Cylindrical electronics housings lie across the floor of an underwater vehicle, each on two lower supports. We need the upper half that holds a housing down on its support. Datum: the housing's axis.

- Housing 170 across. A slot crosses its top, 21.2 wide along the axis, with its floor 82 above the axis.
- Lower support: 20 thick, 236 wide, top face level with the axis, holes for M8 bolts at ±106.
- Bolts come from above, with washers 16 across.
- Load: the housing weighs under 20 kg. Doubled for a jerk on the crane and shared by two supports, that is 200 N upward or along the axis.
- It must keep the housing from sliding or turning for years without retightening.
- Salt water, -5 to 45 °C. 40 a year.

200 N is little, so plastic will do, and HDPE won't corrode or scratch the housing's finish. It is routed from 20 mm plate and drilled through its ears.

HDPE creeps under a steady clamp, so I don't rely on friction. The bore is 170, but its crown is a flat 82.1 above the axis. The flat drops into the housing's slot with 0.1 mm over the slot's floor and 0.6 mm at each side. It then stops sliding and turning by shape, even when the bolts have relaxed.

The underside stands 0.3 mm above the axis, so the bolts pull the cap onto the housing before it meets the lower support. The ring is 10 mm thick at the sides and 12.9 over the flat. The ears reach 16 above the axis and match the support's 236 mm width.

CAD program (CadQuery, mm):

```python
"""Cradle cap. The housing's axis is z, and y points up."""

import cadquery as cq

CAN_D = 170
CRADLE_T = 20
CRADLE_R = 95
CRADLE_HALF = 118
CRADLE_BOLT = 106
CRADLE_EAR = 16
KEY_FLAT = 82
CLEAR = {3: 3.4, 4: 4.5, 5: 5.5, 6: 6.6, 8: 9, 10: 11}
gap = 0.3

ears = (
    cq.Workplane("XY")
    .box(2 * CRADLE_HALF, 2 * CRADLE_EAR, CRADLE_T)
    .edges("|Z")
    .fillet(3)
)
bore = (
    cq.Workplane("XY")
    .circle(CAN_D / 2)
    .extrude(CRADLE_T / 2, both=True)
    .intersect(cq.Workplane("XY").box(2 * CAN_D, 2 * KEY_FLAT + 0.2, CRADLE_T))
)
below = (
    cq.Workplane("XY")
    .box(3 * CRADLE_HALF, 2 * CRADLE_HALF, CRADLE_T)
    .translate((0, gap - CRADLE_HALF, 0))
)
holes = (
    cq.Workplane("XZ", origin=(0, CRADLE_EAR, 0))
    .pushPoints([(s * CRADLE_BOLT, 0) for s in (-1, 1)])
    .circle(CLEAR[8] / 2)
    .extrude(CRADLE_EAR)
)

result = (
    cq.Workplane("XY")
    .circle(CRADLE_R)
    .extrude(CRADLE_T / 2, both=True)
    .union(ears)
    # where the ears meet the ring
    .edges("|Z")
    .edges(cq.selectors.BoxSelector((-CRADLE_R, CRADLE_EAR - 1, -1), (CRADLE_R, CRADLE_EAR + 1, 1)))
    .fillet(4.5)
    .cut(bore)
    .cut(below)
    .cut(holes)
)
```
